This open box is a small walking robot's trunk, 300 a year, used indoors; from the middle of its underside (face toward -y, z up) it carries two servos, shafts down at x ±23.5, y 0, tab undersides at z 7.2, screws at y 8.5 and -19.3, each giving 0.18 N m. It also holds a 31.5 x 33.7 x 2 display (27.7 square picture centred at z 21.6), a 30 x 42 x 10 cell on 1 mm foam at y -1, a 30 x 20 x 6.8 speaker at the rear, z 14, and a circuit board at z 28.8 screwed at (-20, -24.2), (25.8, -24.2) and (±20, 27.7), with its USB-C socket facing rearward. A 66 mm square lid closes it at z 40.6 with screws from below at (27, 27) and (-27, -27), 50 N may press on that lid, and headphone catches 10 x 6, tilted 5°, enter the sides at z 26.6. The board is 1.6 thick; its microphone at (19, -24.2) hears through the front wall, by way of a 5.4 mm gasket squeezed to 1 mm under the board, and its switch, button and charging lamp meet the rear wall at x 11.2, -10.3 and -16.3, z 32.8, 34.2 and 31.2. A cover with two tenons behind and a screw at (0, -25.6) shuts the cell in. Under the floor a pad at each (±21, -14) enters it with two 3 mm pegs 8 mm apart, and the lead of each leg's ankle servo comes up through the floor near (±23.5, 15.3), swinging with the leg.

Everything inside hangs on this piece, so it is one PLA print, floor down, with 1.8 mm walls of three beads.

Each servo sits on two posts, 9 x 4.7 mm, rising to z 7.2. A stall of 0.18 N m over the 27.8 mm screw pitch is only 6.5 N a post. The press pushes the servos up off their posts, with 17 N on the screw nearer the shaft, so an 8 mm screw gets 5.5 mm of thread in a 1.6 mm pilot.

The display drops into rails behind a 29.5 x 28 mm window. Thin walls cradle the cell and are left open beside the servos, where space is short. Board posts are tied to the walls.

The rim that enters the lid stands on a 45° corbel, which prints without support. It has a catch on each side to keep the seam shut between the two screws. Those run up closed wells, so a screwdriver from below can't stray into the wiring. A recess 0.6 mm deep surrounds the USB opening for the plug's grip.

CAD program (CadQuery, mm):

```python
"""Body."""

import cadquery as cq

HIP_X = 23.5                    # each hip axis from the middle
HIP_GAP = 2.9                   # leg top to body
WALL = 1.8                      # three beads
THIN = 1.2                      # two beads
PLAY = 0.2                      # a side, round what is pushed in
SNUG = 0.15                     # a side, round pegs and the headphones' catches
PILOT, CLEAR = 1.6, 2.3         # holes for 2 mm thread-forming screws
LEAD_IN, BREAK = 0.4, 0.3       # chamfers on lead slots and wells, and on the rim and pilot holes
CORNER = 0.5                    # of windows, slots and pockets
SCREW_L = 8.0
SERVO_L = 22.6
SERVO_W = 12.2
SERVO_MID = 5.4                 # middle of the case from the shaft
TAB_SPAN, TAB_PITCH, TAB_Z, TAB_T = 32.2, 27.8, 15.9, 2.5
TAB_HOLES = (SERVO_MID - TAB_PITCH / 2, SERVO_MID + TAB_PITCH / 2)
BOSS_D = 11.8
IDLER_D, IDLER_X = 5.6, 6.0     # the small boss over the gear pin
SPLINE_TOP = 29.9
HUB_H = 3.8
SOCKET_H = 2.6
HORN_FACE = SPLINE_TOP + HUB_H - SOCKET_H       # outer face, from the servo's bottom
HORN_POCKET = 2.6
BODY_W, BODY_H, BODY_R, BODY_EDGE = 66.0, 40.6, 6.0, 2.0
HALF = BODY_W / 2
INNER = HALF - WALL
WINDOW_W, WINDOW_H, WINDOW_Z = 29.5, 28.0, 21.6
PORT_D, PORT_X, PORT_Z = 1.4, 17.6, 26.1
HIP_SERVO_Z = HORN_FACE - HORN_POCKET - HIP_GAP     # the hip servo's bottom, which is uppermost
HIP_SEAT = HIP_SERVO_Z - TAB_Z - TAB_T
SEAT_W, SEAT_L = 9.0, 4.7                           # posts under the hip servos' tabs
LEAD_SLOT_X, LEAD_SLOT_Y, LEAD_SLOT_R = (17.4, 26.8, 30.4), (8.2, 11.3, 17.8), 1.5      # follows the ankle lead through the hip's swing
TONGUE_H, TONGUE_GAP, TONGUE_ROOT = 3.0, 35.0, 1.0  # the rim that enters the lid
BEAD_L, BEAD_H, BEAD_Z, BEAD_RAMP = 10.0, 0.7, 1.4, 1.3     # its two catches, which keep the seam shut between the lid's screws
LID_SCREWS = [(side * (HALF - BODY_R),) * 2 for side in (1, -1)]       # from below, in two opposite corners
WELL_D, WELL_WEB = 4.4, 4.2                         # their wells, and what lies between head and lid
PAD_X = 21.0
PAD_Y = -14.0
PEG_D, PEG_PITCH, PEG_SLOT = 3.0, 8.0, 0.6          # one peg in a hole, one in a slot
EAR_Z, EAR_LEAN = 26.6, 5.0
CATCH_L = 10.0
CATCH_W = 6.0
CATCH_R = 1.0
LCD_W = 31.5
LCD_T = 2.0
LCD_ACTIVE = 27.7
LCD_BORDER = 1.5
LCD_Y = THIN - HALF
LCD_Z = WINDOW_Z - LCD_ACTIVE / 2 - LCD_BORDER
RAIL_LAP, LCD_SLOT = 2.0, LCD_T + 2 * PLAY
BOARD_Z, BOARD_T = 28.8, 1.6
DECK = BOARD_Z + BOARD_T
BOARD_SCREWS = [(-20.0, -24.2), (25.8, -24.2), (-20.0, 27.7), (20.0, 27.7)]
POST_D = 5.0
MIC_X = 19.0
MIC_Y = -24.2
DUCT_X = 18.2
DUCT_D = 2.0
DUCT_DROP = 0.4
GASKET_D = 5.4
GASKET_T = 1.0
USB_W, USB_H, USB_R, USB_PLUG_H = 8.94, 3.26, 1.5, 6.5      # USB Type-C shell and overmould
PANEL_W, PANEL_H, PANEL_Z, PANEL_R, PANEL_RECESS = 39.0, USB_PLUG_H + 4, 2.6, 2.5, 0.6      # takes the overmould and a fingertip
SWITCH_X, SWITCH_Z, SWITCH_SLOT = 11.2, 2.4, (5.0, 3.6)
BUTTON_X, BUTTON_Z, BUTTON_SLOT = -10.3, 3.8, (4.4, 4.8)
LAMP_X, LAMP_Z, LAMP_HOLE = -16.3, 0.8, 2.0     # shows that the cell is charging
SPEAKER_W = 30.0
SPEAKER_H = 20.0
SPEAKER_T = 6.8
SPEAKER_Z = 14.0
VENT_W, VENT_H, VENT_PITCH, VENTS = 1.8, 12.0, 3.8, 6
CELL_W = 30.0
CELL_L = 42.0
CELL_T = 10.0
CELL_Y = -1.0
TAPE_T = 1.0
CELL_ROOM, CELL_SWELL = 0.6, 0.8
CRADLE_TOP = WALL + TAPE_T + CELL_T + CELL_SWELL
CRADLE_FRONT, CRADLE_REAR = CELL_Y - CELL_L / 2 - CELL_ROOM, CELL_Y + CELL_L / 2 + CELL_ROOM        # inner faces
SIDE_GAP, SIDE_GAP_Y, LEAD_GAP = 26.0, -3.5, 9.0    # in the cradle's walls: beside the hip servos, and for the cell's lead
COVER_SCREW = (0, -25.6)
LUG_W, LUG_H, TENON_W = 8.0, 5.6, 4.0               # the cover's tenons, and the lugs that they slide into
LUG_PITCH = LEAD_GAP + LUG_W


def level(z):
    """A workplane parallel to the floor at height z."""
    return cq.Workplane("XY", origin=(0, 0, z))


def across(x, y, z):
    """A workplane square to y, seen from the front: its x is x, its y is z, and it extrudes toward -y."""
    return cq.Workplane("XZ", origin=(x, y, z))


def rounded(width, height, radius):
    """A rectangle with round corners."""
    return cq.Sketch().rect(width, height).vertices().fillet(radius)


def keyhole(grow):
    """The outline of a servo's two bosses, with the small one toward +x."""
    return (
        cq.Sketch()
        .circle(BOSS_D / 2 + grow)
        .push([(IDLER_X / 2, 0)])
        .slot(IDLER_X, IDLER_D + 2 * grow)
        .reset()
        .clean()
    )


def tied_post(x, y, width, end):
    """The outline of a round post on the floor that runs on at full width to y = end."""
    r = width / 2
    tip = y - r if end > y else y + r
    return (
        level(WALL)
        .moveTo(x - r, end)
        .lineTo(x - r, y)
        .threePointArc((x, tip), (x + r, y))
        .lineTo(x + r, end)
        .close()
    )


def rim_tongue():
    """The body's rim that enters the lid, on a 45 degree corbel, with a catch on each side."""
    out, back = INNER - PLAY, INNER - PLAY - THIN
    corbel = INNER - back
    base = BODY_H - TONGUE_ROOT - corbel
    tongue = (
        level(base)
        .placeSketch(rounded(2 * INNER, 2 * INNER, BODY_R - WALL))
        .extrude(corbel + TONGUE_ROOT)
        .union(level(BODY_H).placeSketch(rounded(2 * out, 2 * out, BODY_R - HALF + out)).extrude(TONGUE_H))
        .faces(">Z").edges().chamfer(BREAK)
        .cut(level(base).placeSketch(rounded(2 * INNER, 2 * INNER, BODY_R - WALL)).extrude(corbel, taper=45))
        .cut(level(base).placeSketch(rounded(2 * back, 2 * back, BODY_R - HALF + back)).extrude(3 * TONGUE_H))
        .cut(level(base).rect(TONGUE_GAP, BODY_W).extrude(3 * TONGUE_H))
    )
    z = BODY_H + BEAD_Z
    bead = [(out, z - BREAK), (out + BREAK, z), (out + BEAD_H, z), (out + BEAD_H, z + PLAY), (out, z + BEAD_RAMP)]
    for side in (1, -1):
        outline = [(side * x, height) for x, height in bead]
        tongue = tongue.union(cq.Workplane("XZ").polyline(outline).close().extrude(BEAD_L / 2, both=True))
    return tongue


# Tub
body = (
    cq.Workplane("XY")
    .placeSketch(rounded(BODY_W, BODY_W, BODY_R))
    .extrude(BODY_H)
    .faces("<Z").edges().fillet(BODY_EDGE)
    .cut(level(WALL).placeSketch(rounded(2 * INNER, 2 * INNER, BODY_R - WALL)).extrude(BODY_H))
    .union(rim_tongue())
)

# Slots for the ankle leads, with both edges broken
(x0, x1, x2), (y0, y1, y2) = LEAD_SLOT_X, LEAD_SLOT_Y
outline = [(x0, y1), (x1, y1), (x1, y0), (x2, y0), (x2, y2), (x0, y2), (x0, y1)]
slot = (
    cq.Workplane("XY")
    .placeSketch(cq.Sketch().polygon(outline).vertices().fillet(LEAD_SLOT_R))
    .extrude(WALL)
)
body = (
    body.cut(slot)
    .cut(slot.mirror("YZ"))
    .edges("not |Z")
    .filter(lambda e: e.Center().z < 2 * WALL and y0 - WALL < e.Center().y < y2 + WALL)
    .chamfer(LEAD_IN)
)

# Hip servo seats, boss holes and peg holes
for side in (1, -1):
    for end, hole in zip((1, -1), TAB_HOLES):
        x = side * (HIP_X - (SERVO_W - SEAT_W) / 2 - PLAY)
        y = -SERVO_MID + end * (SERVO_L / 2 + PLAY + SEAT_L / 2)
        body = (
            body.union(level(WALL).center(x, y).rect(SEAT_W, SEAT_L).extrude(HIP_SEAT - WALL))
            .copyWorkplane(level(HIP_SEAT))
            .pushPoints([(side * HIP_X, -hole)])
            .hole(PILOT, SCREW_L - TAB_T + PILOT / 2)
        )
    body = (
        body.cut(
            cq.Workplane("XY", origin=(side * HIP_X, 0, 0))
            .transformed(rotate=(0, 0, -90))
            .placeSketch(keyhole(PLAY))
            .extrude(WALL)
        )
        .cut(level(0).center(side * (PAD_X + PEG_PITCH / 2), PAD_Y).circle(PEG_D / 2 + SNUG).extrude(WALL))
        .cut(
            level(0)
            .center(side * (PAD_X - PEG_PITCH / 2), PAD_Y)
            .slot2D(PEG_SLOT + PEG_D + 2 * SNUG, PEG_D + 2 * SNUG)
            .extrude(WALL)
        )
    )

# Board posts, each tied to its wall
for x, y in BOARD_SCREWS:
    if y > 0:
        post = tied_post(x, y, POST_D, INNER + WALL / 4).extrude(BOARD_Z - WALL)
    else:
        rib = INNER + y + WALL / 4
        post = (
            level(WALL).center(x, y).circle(POST_D / 2).extrude(BOARD_Z - WALL)
            .union(level(WALL).center(x, y - rib / 2).rect(WALL, rib).extrude(BOARD_Z - WALL))
        )
    body = body.union(post)
body = (
    body.copyWorkplane(level(BOARD_Z))
    .pushPoints(BOARD_SCREWS)
    .cskHole(PILOT, PILOT + 2 * BREAK, 90, SCREW_L)
)

# Wells for the lid's screws
reach = WELL_D / 2 + THIN
wells = (
    level(WALL)
    .pushPoints([(side * INNER, side * INNER) for side in (1, -1)])
    .rect(2 * (BODY_R - WALL + reach), 2 * (BODY_R - WALL + reach))
    .extrude(BODY_H - WALL)
    .edges("|Z").fillet(reach)
    .intersect(level(WALL).placeSketch(rounded(2 * INNER, 2 * INNER, BODY_R - WALL)).extrude(BODY_H - WALL))
)
body = (
    body.union(wells)
    .copyWorkplane(cq.Workplane("YX"))
    .pushPoints(LID_SCREWS)
    .cboreHole(CLEAR, WELL_D, BODY_H - WELL_WEB, BODY_H)
    .copyWorkplane(cq.Workplane("YX"))
    .pushPoints(LID_SCREWS)
    .cskHole(WELL_D, WELL_D + 2 * LEAD_IN, 90, WALL)
)

# Display rails and microphone tower
rail_back = LCD_Y + LCD_SLOT + THIN
tower_h = BOARD_Z - GASKET_T - WALL
body = (
    body.union(
        level(WALL)
        .center(0, (rail_back + LCD_Y) / 2)
        .rarray(LCD_W + PLAY + WALL - RAIL_LAP, 1, 2, 1)
        .rect(RAIL_LAP + PLAY + WALL, rail_back - LCD_Y)
        .extrude(tower_h)
    )
    .union(tied_post(MIC_X, MIC_Y, GASKET_D, -INNER).extrude(tower_h))
    .cut(       # a flat on the tower lets the left hip servo's tab pass
        cq.Workplane("XY", origin=(MIC_X, -SERVO_MID - TAB_SPAN / 2 - PLAY, HIP_SEAT))
        .box(GASKET_D, GASKET_D, BOARD_Z, centered=(True, False, False))
    )
    .cut(
        cq.Workplane("XY", origin=(0, LCD_Y, LCD_Z))
        .box(LCD_W + 2 * PLAY, LCD_SLOT, BODY_H, centered=(True, False, False))
    )
    .copyWorkplane(level(BOARD_Z - GASKET_T))
    .pushPoints([(MIC_X, MIC_Y)])
    .hole(DUCT_D + 2 * PLAY, BOARD_Z - GASKET_T - PORT_Z + DUCT_DROP + DUCT_D)
    .cut(across(DUCT_X, MIC_Y, PORT_Z - DUCT_DROP).polygon(4, DUCT_D * 2 ** 0.5).extrude(INNER + MIC_Y))
)

# Screen window and microphone port
body = (
    body.cut(across(0, -INNER, WINDOW_Z).placeSketch(rounded(WINDOW_W, WINDOW_H, CORNER)).extrude(WALL))
    .cut(across(PORT_X, -INNER, PORT_Z).circle(PORT_D / 2).extrude(WALL))
)

# Cell cradle, with a post and two lugs for its cover
cradle_h = CRADLE_TOP - WALL
cradle = (
    cq.Workplane("XY", origin=(0, CELL_Y, WALL))
    .placeSketch(rounded(CELL_W + 2 * (CELL_ROOM + THIN), CELL_L + 2 * (CELL_ROOM + THIN), THIN))
    .extrude(cradle_h)
    .cut(level(WALL).center(0, CELL_Y).rect(CELL_W + 2 * CELL_ROOM, CELL_L + 2 * CELL_ROOM).extrude(cradle_h))
    .cut(level(WALL).center(0, SIDE_GAP_Y).rect(2 * CELL_W, SIDE_GAP).extrude(cradle_h))
    .cut(level(WALL).center(0, CRADLE_REAR).rect(LEAD_GAP, 4 * THIN).extrude(cradle_h))
    .union(tied_post(*COVER_SCREW, POST_D, CRADLE_FRONT).extrude(cradle_h))
)
body = (
    body.union(cradle)
    .copyWorkplane(level(CRADLE_TOP))
    .pushPoints([COVER_SCREW])
    .cskHole(PILOT, PILOT + 2 * BREAK, 90, SCREW_L)
)
wide, high = TENON_W / 2 + PLAY, WALL + PLAY
lug = [
    (-LUG_W / 2, 0), (-wide, 0), (-wide, high), (0, high + wide), (wide, high), (wide, 0),
    (LUG_W / 2, 0), (LUG_W / 2, LUG_H), (-LUG_W / 2, LUG_H),
]
for side in (1, -1):
    body = body.union(across(side * LUG_PITCH / 2, CRADLE_REAR, CRADLE_TOP).polyline(lug).close().extrude(-THIN))

# Speaker ledges
body = (
    body.union(
        level(WALL)
        .center(0, INNER - SPEAKER_T / 2)
        .rarray(SPEAKER_H, 1, 2, 1)
        .rect(WALL, SPEAKER_T)
        .extrude(SPEAKER_Z - SPEAKER_H / 2 - WALL)
    )
    .union(
        level(WALL)
        .center(0, INNER - SPEAKER_T / 4)
        .rarray(SPEAKER_W + 2 * PLAY + POST_D / 2, 1, 2, 1)
        .rect(POST_D / 2, SPEAKER_T / 2)
        .extrude(SPEAKER_Z)
    )
)

# Rear wall: sound slots, USB-C socket, switch, button and charging lamp
body = (
    body.cut(
        across(0, HALF, SPEAKER_Z)
        .rarray(VENT_PITCH, 1, VENTS, 1)
        .slot2D(VENT_H, VENT_W, 90)
        .extrude(WALL)
    )
    .cut(
        across(0, HALF, DECK + USB_H / 2 + PLAY)
        .placeSketch(rounded(USB_W + 4 * PLAY, USB_H + 6 * PLAY, USB_R))
        .extrude(WALL)
    )
    .cut(across(SWITCH_X, HALF, DECK + SWITCH_Z + PLAY).placeSketch(rounded(*SWITCH_SLOT, CORNER)).extrude(WALL))
    .cut(across(BUTTON_X, HALF, DECK + BUTTON_Z + PLAY).placeSketch(rounded(*BUTTON_SLOT, CORNER)).extrude(WALL))
    .cut(across(LAMP_X, HALF, DECK + LAMP_Z).circle(LAMP_HOLE / 2).extrude(WALL))
    .cut(
        across(0, HALF, DECK + PANEL_Z)
        .placeSketch(rounded(PANEL_W, PANEL_H, PANEL_R))
        .extrude(PANEL_RECESS, taper=45)
    )
)

# Eyes for the headphones' catches
body = body.cut(
    cq.Workplane("YZ", origin=(0, 0, EAR_Z))
    .transformed(rotate=(0, 0, -EAR_LEAN))
    .placeSketch(rounded(CATCH_L + 2 * SNUG, CATCH_W + 2 * SNUG, CATCH_R))
    .extrude(HALF, both=True)
)

result = body
```
